A satellite's spherical hydrazine tank must stay above +10 °C on a deck near −70 °C. Two upright supports, one on each side, carry it. Design one.

Heights are from the deck; radii from the tank's upright axis.

- Top: welded under a flat titanium ring on the tank's equator, at 334.7 mm. The ring reaches from 200 to 228 mm radius.
- Bottom: welded to a titanium foot with a 2 mm land at 218 mm radius, 19 mm high.
- The tank with its blanket reaches 203 mm radius.
- Wrapped pipes, 12 mm thick, leave under the tank at 18° to each side of one horizontal axis, at both its ends, and must pass between the supports.
- Load: 27 kg at 8.5 g sideways, acting at 338 mm.
- Heat loss through both together: well under the tank's 30 W of heaters.
- Two a year.

Heat decides this part. Titanium grade 2 conducts about a tenth as well as aluminium and welds to the ring and the foot.

Each support is a sheet 1.21 mm thick and 316 mm high, cut by laser and rolled to a mean radius of 218 mm. That is the foot's land, and it leaves 14 mm to the tank's blanket.

Each spans 132°, so the gaps between the two are 48° wide. Pipes at 18° from the middle of a gap pass inside its 24° edge.

Both sheets together have 1,215 mm² of section. At 17 W/m K they leak 17 × 0.001215 / 0.316 × 80 = 5 W. In aluminium the same sheets would lose about 50 W.

They are still strong enough. The side load is 2.25 kN and bends them with about 720 N m at the foot. Toward a gap, that is roughly 7 MPa at the edges. Toward a sheet it is worse, as nothing ties the two together across the gaps: each bends on its own between ring and foot, with 1.12 kN × 316 mm / 2 = 180 N m at its ends. Its section modulus is 11,100 mm³, which gives 16 MPa at its upright edges, and the push and pull between the two sheets makes it 18. A curved sheet this thin should buckle only at several times that.

The model, in FreeCAD:

```python
"""Tank skirt."""

import FreeCAD as App
import Part
from FreeCAD import Vector

SKIN, CORE = 0.61, 25  # sandwich of walls and decks
WALL = CORE + 2 * SKIN
RING_H = 118  # the launch ring under the deck; BASE_Z, the deck's top, and TANK_Z, the tank's equator, count from its foot
BASE_Z = RING_H + WALL
TANK_Z = 482
GIRTH_T = 3.04
SKIRT_R = 218
SKIRT_T = 1.21
SKIRT_ANGLE = 132
SKIRT_FOOT_H = 19.05
SKIRT_H = TANK_Z - GIRTH_T - SKIRT_FOOT_H - BASE_Z


def make_tank_skirt():
    """One of the two sheets, its middle toward +x. Its lower edge is z = 0, on the foot's land, 19 mm above the deck."""
    r_in = SKIRT_R - SKIRT_T / 2
    r_out = SKIRT_R + SKIRT_T / 2
    profile = Part.Face(Part.makePolygon([
        Vector(r_in, 0, 0),
        Vector(r_in, 0, SKIRT_H),
        Vector(r_out, 0, SKIRT_H),
        Vector(r_out, 0, 0),
        Vector(r_in, 0, 0),
    ]))
    profile.rotate(Vector(0, 0, 0), Vector(0, 0, 1), -SKIRT_ANGLE / 2)
    return profile.revolve(Vector(0, 0, 0), Vector(0, 0, 1), SKIRT_ANGLE)


result = make_tank_skirt()
Part.show(result)
```
